Behind the body of a racing drone a video antenna leans aft, 40 degrees above level, and this part holds it. The antenna is 88 mm long and weighs 4.5 g, much of it in its head; a hard landing loads it with 2.2 N about 61 mm from its foot. Its lower end is a 3.6 mm round sleeve. A thin cable leaves from the bottom, with a plug 2.5 mm across already fitted. Two 3.5 mm posts at x = ±10.5 mm, 21 mm apart, are free over 16 mm of height below the deck. The antenna's foot lies at x = -4.2 mm, 0.5 mm aft of the posts' centres and 13.8 mm below the deck; seen from above, the antenna points 4.4 degrees off straight aft, toward -x. Staff must be able to change a broken antenna. 400 a year.

The antenna's lever is long: 2.2 x 61 = 134 N·mm at its foot. Two sleeves, 5.7 mm outside, fill the free 16 mm of the posts, so the deck traps the part and the long bores leave it little room to rock. A bar 3 mm thick and 6 mm high joins them and carries the socket.

The socket is 10 mm long and 8 mm across, with a 3.7 mm bore, 0.1 mm over the antenna's sleeve. A print can't hold so small a play: a slanted bore comes out tight and stepped, and its lowest 3 mm have no slit to give way. So each print gets a 3.1 mm drill through the passage and a 3.7 mm drill down the bore to its step, 10 mm deep, before the antenna goes in; the jaws then close the 0.1 mm of play. A 1 mm slit splits it from 3 mm up, and an M2 screw into a heat-set insert draws the jaws shut. Once the deck is off and the cable unplugged, loosening that one screw frees the antenna. A 3.1 mm passage below the bore lets the fitted plug through.

I print it standing in PETG, which makes the post bores upright and round. PETG is stiff enough to grip and holds the insert.

The model, in build123d:

```python
"""Tail mount. Sleeves on the rear standoffs, and a socket whose slit jaws a screw draws shut on the video antenna.

x = 0 lies midway between the posts; +y is aft, with the posts at y = 38; z = 0 is the mount's underside, 16 mm below the deck.
MAST_ROOT and the names in _Z count their heights from 9 mm lower: TOP_Z is the deck's underside, DECK_Z the top of the bottom plate.
"""

from math import cos, radians, sin
from build123d import *

UP = (Align.CENTER, Align.CENTER, Align.MIN)
DOWN = (Align.CENTER, Align.CENTER, Align.MAX)
BOTTOM_Z = 2
BOTTOM_T = 3
POST_D, POST_L = 3.5, 20
DECK_Z = BOTTOM_Z + BOTTOM_T
TOP_Z = DECK_Z + POST_L
REAR_POST = (10.5, 38)
PRINT_PLAY, PRINT_HOLE = 0.15, 2.4  # play a side, and an M2 clearance hole, in printed pieces
INSERT_D, INSERT_L = 3, 3  # M2 heat-set insert
SLEEVE_D, EYE_H = 5.7, 4
TAIL_BAR_T, TAIL_BAR_H = 3, 6
SOCKET_W, SOCKET_L, SOCKET_PLAY, COAX_WAY = 8, 10, 0.1, 3.1  # the U.FL plug passes through the coax's way; bore and way are drilled to size after printing
SOCKET_SLIT, SLIT_FROM = 1, 3
PINCH_AT, PINCH_OFF, PINCH_R = 7, 3.8, 3  # the pinch screw along the antenna and below it; the jaws round it
MAST_ROOT, MAST_RISE, MAST_LEAN = (-4.2, 38.5, 11.2), 40, 4.4
BOOT_D = 3.6


def both_sides(*points):
    return [(side * x, y) for x, y in points for side in (-1, 1)]


def polar(r, angle):
    return r * cos(radians(angle)), r * sin(radians(angle))


def corners(sketch, *points):
    """The sketch's vertices that lie nearest to the given points."""
    return [sketch.vertices().sort_by_distance((x, y, 0))[0] for x, y in points]


MAST = Plane(MAST_ROOT, x_dir=(*polar(1, MAST_LEAN), 0), z_dir=(*polar(cos(radians(MAST_RISE)), 90 + MAST_LEAN), sin(radians(MAST_RISE))))
TAIL_MOUNT_Z = DECK_Z + EYE_H

socket = Plane(MAST.origin - Vector(0, 0, TAIL_MOUNT_Z), x_dir=MAST.x_dir, z_dir=MAST.z_dir)  # its y points down and aft
side = Plane(socket.origin, x_dir=socket.y_dir, z_dir=socket.x_dir)  # below the antenna, along it
with BuildPart() as mount:
    with Locations(socket):
        Cylinder(SOCKET_W / 2, SOCKET_L, align=UP)
    with BuildSketch(side) as jaws:
        Rectangle(PINCH_OFF + PINCH_R, SOCKET_L, align=(Align.MIN, Align.MIN))
        fillet(corners(jaws, (PINCH_OFF + PINCH_R, SOCKET_L)), PINCH_R)
    extrude(amount=SOCKET_W / 2, both=True)
    split(bisect_by=Plane.XY)
    with Locations((0, REAR_POST[1] + 1)):
        Box(2 * REAR_POST[0], TAIL_BAR_T, TAIL_BAR_H, align=UP)
    with Locations(*both_sides(REAR_POST)):
        Cylinder(SLEEVE_D / 2, TOP_Z - TAIL_MOUNT_Z, align=UP)
        Hole(POST_D / 2 + PRINT_PLAY)
        Cone(POST_D / 2 + 0.4, POST_D / 2, 0.4, align=UP, mode=Mode.SUBTRACT)
    with Locations(socket):
        Cylinder((BOOT_D + SOCKET_PLAY) / 2, SOCKET_L, align=UP, mode=Mode.SUBTRACT)
        Cylinder(COAX_WAY / 2, SOCKET_L, align=DOWN, mode=Mode.SUBTRACT)
        with Locations((0, 0, SOCKET_L)):
            Cone(BOOT_D / 2 - 0.1, BOOT_D / 2 + 0.4, 0.5, align=DOWN, mode=Mode.SUBTRACT)
        with Locations((0, 0, SLIT_FROM)):
            Box(SOCKET_SLIT, 2 * SOCKET_L, SOCKET_L, align=(Align.CENTER, Align.MIN, Align.MIN), mode=Mode.SUBTRACT)
    with Locations(side * Pos(PINCH_OFF, PINCH_AT, -SOCKET_W / 2)):
        Cylinder(PRINT_HOLE / 2, SOCKET_W, align=UP, mode=Mode.SUBTRACT)
        Cylinder(INSERT_D / 2, INSERT_L, align=UP, mode=Mode.SUBTRACT)

result = mount.part
```
